This is the upper half of a colon robot's body, above z = 0. y runs rearward from the nose. Sizes in mm.

It must take:

- keys in the seam, 2.4 wide and 3.5 long, which keep drives and camera from turning: on each drive's outer side to x ±13.3, from y 30.5, and on the camera to x 3.75, from y 1;
- drives, Ø6 at x ±9.3, y 22.6–56.8 (Ø6.12 over a sleeve at y 35.6–39.6, Ø6.3 over the coated tail, from y 51.2), with Ø3.9 worms, Ø5.4 hubs and Ø3.175 bearings ahead; central Ø5.5 camera to y 19;
- two treads, radius 5.15, on axles tilted 30°, 8.77 from centre, at y 6.9, 25.2, 43.5;
- a parallel gear shaft at y 14.9. From the middle: treads 0.65–4.65, Ø8.8 gears on shaft and first axle 4.9–5.7, shaft's Ø5.9 worm wheel 7–9;
- as axles and gear shafts, 00-90 x 1/2 inch screws that thread into the ridge, their Ø2.05 heads seated 10.4 from the middle;
- air and water tubes, Ø2 at x ±2.4, z 6.35, y 1.8–63, Ø3.4 hoses behind;
- sensor board 13.6 x 7.7 x 0.8, on edge at y 34.5;
- tether anchor's waist, 9.6 wide, to z 3.7, y 57.1–60, and its front flange, 11.4 wide, from y 55.9, which bears on both shells when the tether is pulled with 20 N;
- lower shell: 00-90 bolts (±13.1, 2.8), M1.6 screws from below (±8, 58.5), Ø1 dowels (±13.6, 36).

Grip: 50 N. Rinsed. Ten a year.

The ridge between the treads has to hold the most: two tubes, the sensor board and the axle threads. Each tube hole keeps about 0.47 mm of wall to the tread slot and 0.45 mm to the threads, so the tubes can't move outward or up.

Holes of 2.05 mm over the whole length would wander. A room milled from the seam up to the tubes' centre line, from y = 12 to 46, leaves only a short hole at each end. The hoses go into sockets 3.5 mm wide and 3 mm deep.

I mill it from solid ABS, which takes the tapped holes and suits ten a year. The board stands in a slot right through the ridge, and a shallow vee runs along the top. A 1.5 mm hole ahead of the slot and one behind it let the inside be rinsed.

Beside each tread the slot widens in front into a bay for the gears. The shell meets its partner face to face, so a grip passes through the seam and not through the drives.

The part in CadQuery (millimetres):

```python
"""Upper shell."""

from math import cos, radians, sin, tan
import cadquery as cq

LENGTH, WIDTH, SHELL_H = 60, 30, 9.4
SEAM_EDGE = 0.1  # the shells close face to face, and their broken edges draw the seam
TILT = 30
COS, SIN = cos(radians(TILT)), sin(radians(TILT))
SHOULDER_OUT, SHOULDER_R = 13.2, 4
BODY_L, TAIL_R = 56.5, 2
BROW_Z, BROW_R, BROW_ANGLE = 2, 9, 80
CHIN_Z, CHIN_R, CHIN_ANGLE = 2, 6.5, 58
CHEEK_X, CHEEK_R, NOSE_EDGE_R = 15.4, 4.5, 1.2
BOSS_D, BOSS_L, BOSS_ROOT_R, BOSS_EDGE_R = 7.4, 1.8, 0.8, 0.5
COLLAR_W, COLLAR_H, COLLAR_OUT, COLLAR_R, COLLAR_EDGE_R = 29, 6.5, 11.7, 2.5, 0.6
HOSE_BOSS_D, HOSE_BOSS_BLEND = 5.2, 0.85
FLUTE_W, FLUTE_FLANK, FLUTE_R = 3.4, 40, 1.2  # the vee along the middle of the upper ridge
RINSE_D, RINSE_YS = 1.5, (23, 52)  # two holes in the flute, one ahead of the sensor's slot and one behind it
PITCH = 2.032
SPAN = 9 * PITCH
TREAD_IN = 0.65
FIRST_AXLE = 6.9
SLOT_IN, SLOT_OUT, BAY_OUT, BAY_END, BAY_BLEND = 0.4, 4.9, 5.9, 21, 0.8
SLOT_LEAD, SLOT_TRAIL = 5.8, 6.4
SLOT_R = 1.6  # the cutter's radius
NOTCH_OUT, NOTCH_H, NOTCH_R, RIM_R = 6.8, 9, 0.4, 0.5
END_PLAY = 0.1
LEAD_IN = 0.3
PLAY = 0.05
HUB_IN = SLOT_IN + END_PLAY
THRUST_L = TREAD_IN - HUB_IN
WORM_X = 9.3
WORM_MODULE = 0.4
WORM_STARTS = 4
WHEEL_TEETH = 11
LEAD_ANGLE = 31
WORM_PITCH_R = WORM_STARTS * WORM_MODULE / sin(radians(LEAD_ANGLE)) / 2
WHEEL_PITCH_R = WHEEL_TEETH * WORM_MODULE / cos(radians(LEAD_ANGLE)) / 2
WHEEL_W = 2
WHEEL_IN = 7
WHEEL_END = WHEEL_IN + WHEEL_W + THRUST_L
AXLE_OUT = WORM_X * SIN + WORM_PITCH_R + WHEEL_PITCH_R
POCKET_L, POCKET_OUT, POCKET_R = 8.4, 12, 1.25  # a wheel's tips clear the floor of its pocket by 0.26, and the end wall and corners by 0.15 at full end play
SPUR_MODULE = 0.4
SPUR_TEETH = 20
WHEEL_Y = FIRST_AXLE + SPUR_MODULE * SPUR_TEETH
SCREW_D = 1.194
SCREW_HOLE = 1.3
AXLE_HEAD_D = 2.05
AXLE_SEAT = 10.4
AXLE_HOLE, AXLE_WELL, AXLE_EXIT, DRILL_POINT = 1.25, 2.25, -5, 0.3  # a point of 118 deg is 0.3 x d long
WELL_END = AXLE_SEAT + DRILL_POINT * (AXLE_WELL - AXLE_HEAD_D)
BOLT_X, BOLT_Y, BOLT_SEAT, SPOT_FACE_D = 13.1, 2.8, 5.5, 2.4
TAIL_SCREW_X = 8
TAIL_SCREW_Y = 58.5
TAIL_SCREW_D = 1.6
TAIL_DRILL_DEPTH = 4.9
DOWEL_X = 13.6
DOWEL_Y = 36
DOWEL_HOLE, DOWEL_DEPTH = 1.05, 2.4  # slip fits: the closed shells keep the dowels in
MOTOR_D = 6
GEARHEAD_Y = 22.6
GEARHEAD_L = 15
MOTOR_L = 15
ENCODER_L = 4
MOTOR_Y = GEARHEAD_Y + GEARHEAD_L
ENCODER_Y = MOTOR_Y + MOTOR_L
COUPLING_Y = 18.5
SLEEVE_T, SLEEVE_L, SLEEVE_RELIEF = 0.05, 4, 0.1
SLEEVE_Y = MOTOR_Y - SLEEVE_L / 2
COAT_T, COAT_LAP, COAT_RELIEF = 0.15, 1.4, 0.4
COAT_Y, COAT_END = ENCODER_Y - COAT_LAP, ENCODER_Y + ENCODER_L + COAT_T
CRADLE_D, SLEEVE_WAY_D = MOTOR_D + PLAY, MOTOR_D + 2 * (SLEEVE_T + SLEEVE_RELIEF)
SLEEVE_WAY_Y, SLEEVE_WAY_END = SLEEVE_Y - 1, SLEEVE_Y + SLEEVE_L + 1
KEY_L, KEY_W, KEY_H, KEY_POCKET_R, DRIVE_KEY_Y, CAMERA_KEY_Y = 3.5, 2.4, 1, 0.4, 30.5, 1
BEARING_W = 1.191
BEARING_Y = 0.2
BEARING_SEAT_D = 3.2
BEARING_FLOAT = 0.5  # room behind the outer ring, so that the gearhead alone sets the worm lengthwise
BEARING_SEAT_END = BEARING_Y + BEARING_W + BEARING_FLOAT
HOLD_FRONT, HOLD_END = 3.2, COAT_END + COAT_RELIEF
ANCHOR_H = 5
ANCHOR_Z = 1.2
ANCHOR_Y = 55.9
WAIST_W = 9.6
CAMERA_D = 5.5
CAMERA_OUT = 4.6
PORT_X = 2.4
PORT_Z = 6.35
PORT_HOLE = 2.05
# Rooms, as x0, x1, y0, y1, depth, corner radius
HOLD = (-8.2, 8.2, HOLD_FRONT, HOLD_END, CAMERA_D / 2, SLOT_R)
TETHER_WAY = (-WAIST_W / 2 - PLAY, WAIST_W / 2 + PLAY, HOLD_END - 4, LENGTH + 3, ANCHOR_H / 2 + ANCHOR_Z + PLAY, SLOT_R)
ANCHOR_BAY = (-7, 7, ANCHOR_Y - 3, HOLD_END, TETHER_WAY[4], POCKET_R)
COUPLING_BAY = (6, 12.4, COUPLING_Y - 0.7, GEARHEAD_Y + 0.6, 3.1, POCKET_R)
ENCODER_BAY = (6, 13.6, COAT_Y - 1, HOLD_END, MOTOR_D / 2 + COAT_T + COAT_RELIEF, POCKET_R)
DRIVE_KEY_X, CAMERA_KEY_X = WORM_X + MOTOR_D / 2, CAMERA_D / 2
DRIVE_KEY_WAY, CAMERA_KEY_WAY = [(x - KEY_H, x + KEY_H + KEY_POCKET_R, y - PLAY / 2, y + KEY_L + PLAY / 2, (KEY_W + PLAY) / 2, KEY_POCKET_R)
                                 for x, y in ((DRIVE_KEY_X, DRIVE_KEY_Y), (CAMERA_KEY_X, CAMERA_KEY_Y))]
RIDGE_RELIEF = (-4.7, 4.7, 12, 46, PORT_Z, SLOT_R)
WORM_WAY_D, WORM_WAY_Y, SHANK_WAY_D = 4.763, 8, 2.6
BOARD_Y = 34.5
BOARD_SLOT_L, BOARD_SLOT_W = 15.4, 2
SOCKET_D = 3.5
SOCKET_L = 3

PULLEY_AXLES = [FIRST_AXLE + k * SPAN for k in range(3)]
WORMS = [(WORM_X, 0), (-WORM_X, 0)]
PORTS = [(PORT_X, PORT_Z), (-PORT_X, PORT_Z)]


def station(y):
    """The cross-section at y; it looks forward."""
    return cq.Workplane("XZ", origin=(0, y, 0))


def rounded_box(x0, x1, y0, y1, depth, radius):
    return (
        cq.Workplane()
        .box(x1 - x0, y1 - y0, depth, centered=False)
        .edges("|Z")
        .fillet(radius)
        .translate((x0, y0, 0))
    )


def octagon(width, high, shoulder, radius):
    """The body's section: a rectangle whose corners are cut square to the treads."""
    top_x, flank_z = (shoulder - high * COS) / SIN, (shoulder - width / 2 * SIN) / COS
    right = [(top_x, -high), (width / 2, -flank_z), (width / 2, flank_z), (top_x, high)]
    points = right + [(-x, -z) for x, z in right]
    return cq.Sketch().polygon([*points, points[0]]).vertices().fillet(radius).reset()


def turned(*outline):
    """A round piece from its half section, as (radius, z)."""
    return cq.Workplane("XZ").polyline(outline).close().revolve(360, (0, 0, 0), (0, 1, 0))


def drilled(d, depth, mouth=0, point=DRILL_POINT):
    """A blind hole with the drill's point and a chamfered mouth, from the origin into +z."""
    entry = [(d / 2, mouth), (d / 2 + mouth, 0)] if mouth else []
    return turned((0, -1), (0, depth + point * d), (d / 2, depth), *entry, (d / 2 + mouth, -1))


def tilted(tool):
    """From x across the tread and z out of the body to the place of the right tread."""
    return tool.rotate((0, 0, 0), (0, 1, 0), TILT)


def cut_pair(part, tool):
    """Cut on the right and on the left."""
    return part.cut(tool).cut(tool.mirror("YZ"))


# Nose, as seen from the side
brow, chin = radians(BROW_ANGLE), radians(CHIN_ANGLE)
brow_end = (BROW_R * (1 - cos(brow)), BROW_Z + BROW_R * sin(brow))
jaw_end = (CHIN_R * (1 - cos(chin)), -CHIN_Z - CHIN_R * sin(chin))
cap_end = (brow_end[0] + 14 * sin(brow), brow_end[1] + 14 * cos(brow))
throat_end = (jaw_end[0] + 14 * sin(chin), jaw_end[1] - 14 * cos(chin))
nose = (
    cq.Workplane("YZ")
    .moveTo(0, -CHIN_Z)
    .lineTo(0, BROW_Z)
    .tangentArcPoint(brow_end, relative=False)
    .lineTo(*cap_end)
    .lineTo(LENGTH, cap_end[1])
    .lineTo(LENGTH, throat_end[1])
    .lineTo(*throat_end)
    .lineTo(*jaw_end)
    .tangentArcPoint((0, -CHIN_Z), relative=False)
    .close()
    .extrude(CHEEK_X, both=True)
)
nose = nose.edges().filter(lambda e: abs(e.Center().x) > CHEEK_X - 0.01 and e.Center().y < 20).fillet(CHEEK_R)

body = (
    station(BODY_L)
    .placeSketch(octagon(WIDTH, SHELL_H, SHOULDER_OUT, SHOULDER_R))
    .extrude(BODY_L + 1)
    .faces(">Y")
    .edges()
    .fillet(TAIL_R)
    .intersect(nose)
)
body = (
    body.faces()
    .filter(lambda f: f.BoundingBox().ylen > BODY_L / 2)
    .edges()
    .filter(lambda e: e.BoundingBox().ymax < 15)
    .fillet(NOSE_EDGE_R)
)

# Tether collar with the two hose bosses
blend_x = PORT_X + HOSE_BOSS_D
collar = (
    octagon(COLLAR_W, COLLAR_H, COLLAR_OUT, COLLAR_R)
    .push(PORTS)
    .circle(HOSE_BOSS_D / 2)
    .reset()
    .clean()
    .vertices(cq.selectors.BoxSelector((-blend_x, PORT_Z, -1), (blend_x, 2 * PORT_Z, 1)))
    .fillet(HOSE_BOSS_BLEND)
    .reset()
)
body = body.union(station(LENGTH).placeSketch(collar).extrude(LENGTH - BODY_L + 2 * TAIL_R))
body = body.faces(">Y").edges().fillet(COLLAR_EDGE_R)

# Camera boss
body = body.union(station(-BOSS_L).circle(BOSS_D / 2).extrude(-2 * BOSS_L))
body = body.edges(
    cq.selectors.BoxSelector((-BOSS_D / 2, -0.1, -BOSS_D / 2), (BOSS_D / 2, 1, BOSS_D / 2))
).fillet(BOSS_ROOT_R)
body = body.faces("<Y").edges().fillet(BOSS_EDGE_R)

# The upper half
part = body.intersect(cq.Workplane().box(2 * WIDTH, 3 * LENGTH, WIDTH, centered=(True, True, False)))
part = part.faces("<Z").edges().chamfer(SEAM_EDGE)

# Tread slots, with a wider bay in front, where the spurs run
slot_front, slot_end, slot_h = FIRST_AXLE - SLOT_LEAD, PULLEY_AXLES[-1] + SLOT_TRAIL, SHOULDER_OUT + 2
slot = (
    rounded_box(SLOT_IN, SLOT_OUT, slot_front, slot_end, slot_h, SLOT_R)
    .union(rounded_box(SLOT_IN, BAY_OUT, slot_front, BAY_END, slot_h, SLOT_R))
    .edges(cq.selectors.NearestToPointSelector((SLOT_OUT, BAY_END, slot_h / 2)))
    .fillet(BAY_BLEND)
)
part = cut_pair(part, tilted(slot.translate((0, 0, -1))))

# The opening in the nose for an upper tread and its spur
notch = (
    station(slot_front + SLOT_R)
    .center((SLOT_IN + BAY_OUT) / 2, NOTCH_OUT + NOTCH_H / 2)
    .rect(BAY_OUT - SLOT_IN, NOTCH_H)
    .extrude(4)
    .edges("|Y")
    .fillet(NOTCH_R)
)
part = cut_pair(part, tilted(notch))

# The rims of the slots slide on the bowel, and are rounded all the way
ridge_x = (SLOT_IN + SHELL_H * SIN) / COS
part = part.edges("|Y").filter(lambda e: abs(abs(e.Center().x) - ridge_x) < 0.01).fillet(RIM_R)

for room in (HOLD, TETHER_WAY, CAMERA_KEY_WAY, RIDGE_RELIEF, ANCHOR_BAY):
    part = part.cut(rounded_box(*room))
for room in (COUPLING_BAY, ENCODER_BAY, DRIVE_KEY_WAY):
    part = cut_pair(part, rounded_box(*room))

# Camera seat, 5.5
part = part.cut(station(-CAMERA_OUT).circle((CAMERA_D + PLAY) / 2).extrude(-CAMERA_OUT - HOLD_FRONT))

# Seat of the R09 bearing, room for the worm, and the cradle of the 6 mm drive unit
for d, y0, y1 in (
    (BEARING_SEAT_D, -1, BEARING_SEAT_END),
    (SHANK_WAY_D, 0, WORM_WAY_Y),
    (WORM_WAY_D, WORM_WAY_Y, GEARHEAD_Y + 0.3),
    (CRADLE_D, GEARHEAD_Y, COAT_Y),
    (SLEEVE_WAY_D, SLEEVE_WAY_Y, SLEEVE_WAY_END),
):
    part = part.cut(station(y0).pushPoints(WORMS).circle(d / 2).extrude(y0 - y1))
part = part.cut(station(WORM_WAY_Y).pushPoints(WORMS).sphere(WORM_WAY_D / 2))

# Pocket of the worm wheel
pocket = rounded_box(SLOT_OUT - 1, WHEEL_END + END_PLAY, WHEEL_Y - POCKET_L / 2, WHEEL_Y + POCKET_L / 2, POCKET_OUT, POCKET_R)
part = cut_pair(part, tilted(pocket))

# Axles: a well for the head, a slip fit through the shoulder, and a thread through the ridge
# The well ends in the drill's cone, which leads the axle in and seats its head.
thread, hole, well, step = SCREW_D / 2, AXLE_HOLE / 2, AXLE_WELL / 2, (SLOT_IN + SLOT_OUT) / 2
axle_bore = turned(
    (0, AXLE_EXIT),
    (thread, AXLE_EXIT),
    (thread, step),
    (hole, step),
    (hole, WELL_END - DRILL_POINT * (AXLE_WELL - AXLE_HOLE)),
    (well, WELL_END),
    (well, WIDTH / 2),
    (0, WIDTH / 2),
).rotate((0, 0, 0), (0, 1, 0), 90)
for y in sorted([*PULLEY_AXLES, WHEEL_Y]):
    part = cut_pair(part, tilted(axle_bore.translate((0, y, AXLE_OUT))))

part = cut_pair(part, drilled(DOWEL_HOLE, DOWEL_DEPTH, LEAD_IN).translate((DOWEL_X, DOWEL_Y, 0)))

# Front bolts: a hole through each cheek, and a round seat for the head or the nut
for d, z in ((SCREW_HOLE, 0), (SPOT_FACE_D, BOLT_SEAT)):
    part = part.cut(
        cq.Workplane(origin=(0, 0, z))
        .pushPoints([(BOLT_X, BOLT_Y), (-BOLT_X, BOLT_Y)])
        .circle(d / 2)
        .extrude(SHELL_H)
    )

# Flute
slope, high = tan(radians(FLUTE_FLANK)), SHELL_H + 1
low = SHELL_H - FLUTE_W / 2 * slope
flute = (
    station(LENGTH)
    .polyline([(0, low), ((high - low) / slope, high), ((low - high) / slope, high)])
    .close()
    .extrude(LENGTH)
    .edges("<Z")
    .fillet(FLUTE_R)
)
part = part.cut(flute)

# Ways of the port tubes, and sockets for 1/8 inch hose, which swells to 3.4 on its tube
part = part.cut(station(-1).pushPoints(PORTS).circle(PORT_HOLE / 2).extrude(-1 - LENGTH))
socket = drilled(SOCKET_D, SOCKET_L, LEAD_IN, point=0).rotate((0, 0, 0), (1, 0, 0), 90)
part = cut_pair(part, socket.translate((PORT_X, LENGTH, PORT_Z)))

# Slot of the sensor board, and the rinsing holes ahead of it and behind it
part = part.cut(cq.Workplane().center(0, BOARD_Y).slot2D(BOARD_SLOT_L, BOARD_SLOT_W, 90).extrude(SHELL_H))
part = part.cut(cq.Workplane().pushPoints([(0, y) for y in RINSE_YS]).circle(RINSE_D / 2).extrude(SHELL_H))

part = cut_pair(part, drilled(TAIL_SCREW_D, TAIL_DRILL_DEPTH).translate((TAIL_SCREW_X, TAIL_SCREW_Y, 0)))

result = part
```
